In a row of gas blocks, this one sits under the valve that lets purge gas into a nitrogen or argon line. 1,000 are needed a year, and no casting tool can be paid for.

Measured from the centre of the underside:

- The valve seats 12.7 mm up, on four M4 screws in a 21.8 mm square that reach 5 mm down. It has 4.6 mm ports at the centre (purge) and 7.75 mm to left and right (line). The valve always connects the two line ports.
- A manifold feeds purge gas in at the centre from below. Bracket screws, M4, come from below on the same square.
- Neighbouring blocks touch at 14.5 mm left and right; line gas crosses 7 mm up.
- M3 tie rods pass lengthwise 6.3 mm to front and rear, 6.35 mm up.
- All joints use C-seals 7.2 mm across and 1.6 mm high, squeezed 0.4 mm, with a facing recess of 7.4 × 0.6 mm.
- A helium leak at the end joints must be detectable from the front.
- Both gases: up to 10.3 bar gauge.

Two gases meet at this station, and only the valve above may join them. The passages are therefore kept apart in the block.

Line gas enters by a 4.5 mm hole in the left end, turns up at the left port, comes back down the right port and leaves at the right end. Purge gas goes straight up a 4.6 mm hole through the middle. On each side, 3.15 mm of solid steel separates it from the line.

Six recesses, 7.4 mm wide and 0.6 mm deep, take the seals: three on top, one below and one at each end. Two facing recesses leave 1.2 mm for a 1.6 mm seal, which gives the 0.4 mm squeeze.

For leak testing, a 2.5 mm hole runs from the front face into the front tie rod's 3.2 mm hole. That hole passes about 1 mm from the end recesses, so helium escaping past an end seal can find its way into it and out to the probe.

The block is milled and drilled from 316L bar, then electropolished, as every passage is straight and open to a drill.

The part in build123d (millimetres):

```python
"""Purge block."""

from collections import namedtuple
from math import radians, tan
from build123d import *

Drilled = namedtuple("Drilled", "at way d depth kind", defaults=["drill"])  # drill, flat, land (milled) or tap
UP = (0, 0, 1)
DOWN = (0, 0, -1)
LEFT = (-1, 0, 0)
RIGHT = (1, 0, 0)
BACK = (0, 1, 0)
ON_FLOOR = (Align.CENTER, Align.CENTER, Align.MIN)
COARSE = {2: 0.4, 3: 0.5, 4: 0.7}
DRILL_POINT, TAP_RUNOUT = 140, 3  # degrees; pitches drilled beyond a thread
EDGE = 0.3
PITCH = 29
WIDTH = 28.6
BOLT_SQUARE = 21.8
M3_HOLE = 3.2
PORT_STEP, PORT_D, RUN_D, TUBE_D = 7.75, 4.6, 4.5, 6.35
LAND_D = 7.4
LAND_DEPTH = 0.6
SIDES = (-BOLT_SQUARE / 2, BOLT_SQUARE / 2)  # each bolt hole holds an M4 socket screw
CORNERS = [(x, y) for x in SIDES for y in SIDES]
BLOCK_H = 12.7
RUN_Z = 7
SNIFF_D = 2.5
TIE_Y = 6.3
TIE_Z = BLOCK_H / 2


def port(at, way, depth, d=PORT_D, land=LAND_D):
    """A gas passage with the counterbore of its C-seal."""
    return [Drilled(at, way, d, depth), Drilled(at, way, land, LAND_DEPTH, "land")]


def top_ports(*xs):
    return [h for x in xs for h in port((x, 0, BLOCK_H), DOWN, BLOCK_H - RUN_Z + PORT_D / 2)]


def ties(x, way, *size):
    return [Drilled((x, y, TIE_Z), way, *size) for y in (-TIE_Y, TIE_Y)]


BLOCK_TAPS = [Drilled((x, y, BLOCK_H), DOWN, 4, BLOCK_H, "tap") for x, y in CORNERS]
BLOCK_OUT = BLOCK_TAPS + top_ports(PORT_STEP) + port((PITCH / 2, 0, RUN_Z), LEFT, PITCH / 2 - PORT_STEP, RUN_D)
BLOCK_TIES = ties(-PITCH / 2, RIGHT, M3_HOLE, PITCH)
PURGE_BLOCK_HOLES = BLOCK_OUT + BLOCK_TIES + top_ports(-PORT_STEP) + port((-PITCH / 2, 0, RUN_Z), RIGHT, PITCH / 2 - PORT_STEP, RUN_D) + [
    *port((0, 0, BLOCK_H), DOWN, BLOCK_H), Drilled((0, 0, 0), UP, LAND_D, LAND_DEPTH, "land"),  # purge gas comes from below
    Drilled((0, -WIDTH / 2, TIE_Z), BACK, SNIFF_D, WIDTH / 2 - TIE_Y)]  # helium sniffing port into the tie rod's bore


def steps(*rows, start=0, mode=Mode.ADD):
    """Diameters along z, each given with the height at which it ends."""
    for d, end in rows:
        with Locations((0, 0, start)):
            Cylinder(d / 2, end - start, align=ON_FLOOR, mode=mode)
        start = end


def slab(x, y, z, mode=Mode.ADD):
    """A box between two values on each axis."""
    with Locations((min(x), min(y), min(z))):
        Box(*(max(v) - min(v) for v in (x, y, z)), align=Align.MIN, mode=mode)


def both(size):
    return -size / 2, size / 2


def drill(holes):
    for at, way, d, depth, kind in holes:
        outline = [(0, 0), (d / 2, 0), (d / 2, depth)]
        if kind == "tap":
            d, depth = d - COARSE[d], depth + TAP_RUNOUT * COARSE[d]
            outline += [(d / 2, outline[-1][1]), (d / 2, depth)]
        point = d / 2 / tan(radians(DRILL_POINT / 2)) if kind in ("drill", "tap") else 0
        across = Plane(at, z_dir=way).x_dir
        with BuildSketch(Plane(at, across, across.cross(Vector(way)))) as half:
            Polygon(*outline, (0, depth + point), align=None)
        revolve(half.sketch, Axis(at, way), mode=Mode.SUBTRACT)


x = both(PITCH)
holes = PURGE_BLOCK_HOLES
stub = 0

with BuildPart() as p:
    slab(x, both(WIDTH), (0, BLOCK_H))
    chamfer(p.edges().filter_by(Axis.Z), EDGE)
    if stub:
        with Locations(Plane((x[0], 0, RUN_Z), z_dir=LEFT)):
            steps((TUBE_D, stub))
    drill(holes)

result = p.part
```
